A servo motor hangs on its machine by this end piece, which also carries the front bearing and the shaft seal. Datum: mounting face, rearward positive; angles from x.

- Machine: 70 h7 pilot, 3 mm high; 80 mm square face; four M5 bolts on a 90 mm circle at 45°.
- Housing: face at 10 mm, bore 76 K6, sealed by a 73 × 1.5 O-ring. Its outline has four lands, 53 mm wide and 40 mm from the axis, with corner channels for the M5 bolts between them; on the +y land a strip 37 mm wide rises to 41.2 mm. Four M4 × 12 cap screws, heads 7 × 4 mm, enter from the front on an 83 mm circle from 31.5°. A 2 mm dowel stands out 2 mm, on an 81 mm circle at 67°.
- Bearing 42 × 12 mm, from 5 to 17 mm. Its outer ring slides but must not turn; a 42 × 1.5 O-ring is available for that. A wave washer, 2 mm high in work, pushes it with 75 N.
- Seal 30 × 5 mm, from −3 mm.
- Loads: 523 N radial at the bearing, 7.1 N m.
- The potted winding starts at 19 mm.
- 60,000 a year, IP65.

Ribs, pockets and screw notches on both sides suit die casting, in A380. The seats are then turned and the holes drilled.

The plate is 8 mm thick, and the die parts at its back. A ring of metal from 68 mm outward forms the spigot, and a 49 mm hub holds the bearing. Eight ribs of 2.2 mm join them, which keeps thick metal, and the pores it brings, out of the middle. The pocket floors are 4 mm thick, measured to the pilot's face.

The bearing's seat is 42 H7, so the outer ring can slide. A groove 44.5 mm across squeezes the O-ring by 17% and stops creep. The seat runs on to 3 mm from the mounting face, which leaves the washer its 2 mm.

The M4 heads lie in notches 5 mm deep, 1 mm below the mounting face, with 5 mm of metal under them. The notches are open to the edge, where a closed recess would leave a skin of only 0.4 mm. The spigot is 75.97 mm with a groove for the O-ring.

The part in CadQuery (millimetres):

```python
"""Front flange."""

import math
import cadquery as cq

FRAME, FRAME_R, PLATE = 80, 5, 8
PILOT_D, PILOT_H = 69.99, 3
BOLT_CIRCLE, BOLT_HOLE = 90, 6
HOUSING_AT = 10
LAND, LAND_R, CHANNEL_R = 53, 4.5, 7  # four lands, with corner channels for the bolts between them
DECK_Y, DECK_W, DECK_FOOT = 41.2, 37, 42  # a raised strip on the +y side, in line with the housing's
TIE_CIRCLE, TIE_ANGLE = 83, 31.5  # the M4 screws into the housing
NOTCH_W = 8.5
NOTCH_DEPTH = 5
COVER_CIRCLE = 81
DOWEL_ANGLE = 67
DOWEL_D = 2
DOWEL_OUT = 2
BORE = 76
SPIGOT_D, SPIGOT_L = 75.97, 4.5
ORING_ROOT = 73.6
ORING_FROM = 1
ORING_W = 2
LEAD_IN = 0.5
STOCK = 0.5
CAST_DRAFT = 1.5
CORE_DRAFT = 3.5
CLEAR = {2.5: 2.9, 3: 3.4, 4: 4.5}
FRONT_BEARING, FRONT_BEARING_AT = (20, 42, 12), 5
SEAL, SEAL_STOP_D = (20, 30, 5), 27
FRONT_POCKET_D = 42.015  # H7: the outer ring slides
CREEP_ROOT, CREEP_AT = 44.5, 10  # an O-ring, squeezed 17%, keeps that ring from creeping round in the warm pocket
WAVE_H = 2
FRONT_HUB_D = 49
POCKET_D = 68
POCKET_FLOOR = 1
RIB = 2.2
POST_CIRCLE = 43
WAVE_AT = FRONT_BEARING_AT - WAVE_H
FRONT_HUB_END = FRONT_BEARING_AT + FRONT_BEARING[2]


def tan(angle):
    return math.tan(math.radians(angle))


def polar(radius, angle):
    return radius * math.cos(math.radians(angle)), radius * math.sin(math.radians(angle))


def spaced(circle, count, first):
    return [polar(circle / 2, first + k * 360 / count) for k in range(count)]


def turned(corners, *angles):
    """The corners (x, y, radius), turned about the origin by each angle in turn."""
    return [(*polar(math.hypot(x, y), math.degrees(math.atan2(y, x)) + a), *r) for a in angles for x, y, *r in corners]


def outline(corners):
    """A polygon of corners (x, y) or (x, y, radius)."""
    points = [c[:2] for c in corners]
    flat = cq.Sketch().polygon([*points, points[0]])
    for x, y, radius in (c for c in corners if len(c) == 3):
        flat = flat.reset().vertices(cq.selectors.NearestToPointSelector((x, y, 0))).fillet(radius)
    return flat.reset()


def revolved(corners):
    """A body about z from its half section (radius, z)."""
    return cq.Workplane("XZ").placeSketch(outline(corners)).revolve(360, (0, 0, 0), (0, 1, 0))


def drilled(d, depth):
    """A blind hole toward -z, with the drill's point."""
    return revolved([(0, 0), (d / 2, 0), (d / 2, -depth), (0, -depth - d / 2 / tan(59))])


BOLTS = spaced(BOLT_CIRCLE, 4, 45)
TIES = spaced(TIE_CIRCLE, 4, TIE_ANGLE)
DOWEL = polar(COVER_CIRCLE / 2, DOWEL_ANGLE)
DOWEL_HOLE, DOWEL_DEPTH = DOWEL_D + 0.1, DOWEL_OUT + 0.8
CHANNEL = [(FRAME / 2, LAND / 2, LAND_R), (LAND / 2, LAND / 2, CHANNEL_R), (LAND / 2, FRAME / 2, LAND_R)]
DECK = [(DECK_FOOT / 2, FRAME / 2), (DECK_W / 2, DECK_Y), (-DECK_W / 2, DECK_Y), (-DECK_FOOT / 2, FRAME / 2)]
BODY = CHANNEL + DECK + turned(CHANNEL, 90, 180, 270)
SPIGOT = [(SPIGOT_D / 2, 0), (SPIGOT_D / 2, ORING_FROM), (ORING_ROOT / 2, ORING_FROM), (ORING_ROOT / 2, ORING_FROM + ORING_W),
          (SPIGOT_D / 2, ORING_FROM + ORING_W), (SPIGOT_D / 2, SPIGOT_L - LEAD_IN), (SPIGOT_D / 2 - LEAD_IN, SPIGOT_L)]
SPIGOT_ROOT = BORE / 2 + 1.5
SEAL_STOP = SEAL[2] - PILOT_H
FLANGE_BORE = [(FRONT_POCKET_D / 2 + LEAD_IN, FRONT_HUB_END), (FRONT_POCKET_D / 2, FRONT_HUB_END - LEAD_IN), (FRONT_POCKET_D / 2, WAVE_AT),
               (SEAL_STOP_D / 2, WAVE_AT), (SEAL_STOP_D / 2, SEAL_STOP)]
SEAL_BORE = [(SEAL[1] / 2 + 0.3, -PILOT_H), (SEAL[1] / 2, 0.8 - PILOT_H), (SEAL[1] / 2, SEAL_STOP)]
PILOT = [(PILOT_D / 2 - 0.3, -PILOT_H), (PILOT_D / 2, 0.3 - PILOT_H), (PILOT_D / 2, 0)]


def spigot_waste():
    """What the lathe takes off round a spigot that stands on z = 0."""
    return revolved([*SPIGOT, (FRAME, SPIGOT_L), (FRAME, 0)])


def cast_pocket(hub_d, count, depth):
    """The pocket between two of count ribs, from z = 0 up"""
    plan = (
        cq.Sketch()
        .circle(POCKET_D / 2)
        .polygon([(0, 0), polar(FRAME, 0), polar(FRAME, 360 / count), (0, 0)], mode="i")
        .circle(hub_d / 2, mode="s")
        .parray(POST_CIRCLE / 2, 0, 360, count)
        .rect(POST_CIRCLE, RIB, mode="s")
        .reset()
        .vertices()
        .fillet(2.2)
        .reset()
    )
    return cq.Workplane("XY").placeSketch(plan).extrude(depth, taper=CORE_DRAFT).faces(">Z").edges().fillet(1)


def flange_casting():
    """Parted at the plate's back."""
    top = HOUSING_AT + SPIGOT_L
    back = cq.Workplane("XY", origin=(0, 0, PLATE))
    plate = cq.Sketch().rect(FRAME, FRAME).vertices().fillet(FRAME_R).reset()
    casting = back.placeSketch(plate).extrude(-PLATE - STOCK, taper=CAST_DRAFT)
    casting = casting.union(
        cq.Workplane("XY", origin=(0, 0, PLATE)).placeSketch(outline(BODY)).extrude(HOUSING_AT - PLATE + STOCK, taper=CORE_DRAFT)
    )
    casting = casting.union(
        revolved([(0, -PILOT_H - STOCK), (PILOT_D / 2 + 0.4, -PILOT_H - STOCK), (PILOT_D / 2 + 0.6, -STOCK, 0.8), (BORE / 2, -STOCK),
                  (SPIGOT_ROOT, PLATE), (SPIGOT_ROOT, HOUSING_AT + STOCK), (BORE / 2 + 0.6, HOUSING_AT + STOCK, 0.8), (BORE / 2 + 0.35, top),
                  (FRONT_HUB_D / 2 - 0.1, top), (FRONT_HUB_D / 2 - 0.3, FRONT_HUB_END), (0, FRONT_HUB_END)])
    )

    pocket = cast_pocket(FRONT_HUB_D, 8, top - POCKET_FLOOR).rotate((0, 0, 0), (1, 0, 0), 180).translate((0, 0, top))
    for k in range(8):
        casting = casting.cut(pocket.rotate((0, 0, 0), (0, 0, 1), k * 45))

    casting = casting.cut(
        revolved([(0, FRONT_HUB_END), (FRONT_BEARING[1] / 2 - 0.25, FRONT_HUB_END), (FRONT_BEARING[1] / 2 - 0.9, WAVE_AT + STOCK, 1), (SEAL_STOP_D / 2 - 0.4, WAVE_AT + STOCK),
                  (SEAL_STOP_D / 2 - 0.6, SEAL_STOP - STOCK), (SEAL[1] / 2 - 0.7, SEAL_STOP - STOCK, 0.8), (SEAL[1] / 2 - 0.3, -PILOT_H - STOCK),
                  (0, -PILOT_H - STOCK)])
    )

    # the screws' notches, open to the edge
    notch = (
        cq.Workplane("XY", origin=(TIES[0][0] + NOTCH_W / 2, TIES[0][1], NOTCH_DEPTH))
        .slot2D(2 * NOTCH_W, NOTCH_W)
        .extrude(-NOTCH_DEPTH - STOCK, taper=-CORE_DRAFT)
    )
    for k in range(4):
        casting = casting.cut(notch.rotate((0, 0, 0), (0, 0, 1), k * 90))

    # cores the lobes that have no screw
    core = revolved([(0, 0), (2.4, 0), (1.9, -7.5, 1), (0, -7.5)])
    for x, y in spaced(TIE_CIRCLE, 4, -TIE_ANGLE):
        casting = casting.cut(core.translate((x, y, HOUSING_AT + STOCK)))
    return casting


holes = (
    cq.Workplane("XY")
    .pushPoints(BOLTS)
    .circle(BOLT_HOLE / 2)
    .extrude(FRAME, both=True)
    .union(cq.Workplane("XY").pushPoints(TIES).circle(CLEAR[4] / 2).extrude(FRAME, both=True))
)

flange = (
    flange_casting()
    .cut(revolved([(0, -PILOT_H), *PILOT, (FRAME, 0), (FRAME, -PLATE), (0, -PLATE)]))
    .cut(revolved([(0, FRONT_HUB_END), *FLANGE_BORE, *SEAL_BORE[::-1], (0, -PILOT_H)]))
    .cut(cq.Workplane("XY", origin=(0, 0, CREEP_AT)).circle(CREEP_ROOT / 2).extrude(ORING_W))
    .cut(spigot_waste().translate((0, 0, HOUSING_AT)))
    .cut(drilled(DOWEL_HOLE, DOWEL_DEPTH).translate((*DOWEL, HOUSING_AT)))
    .cut(holes)
)

result = flange
```
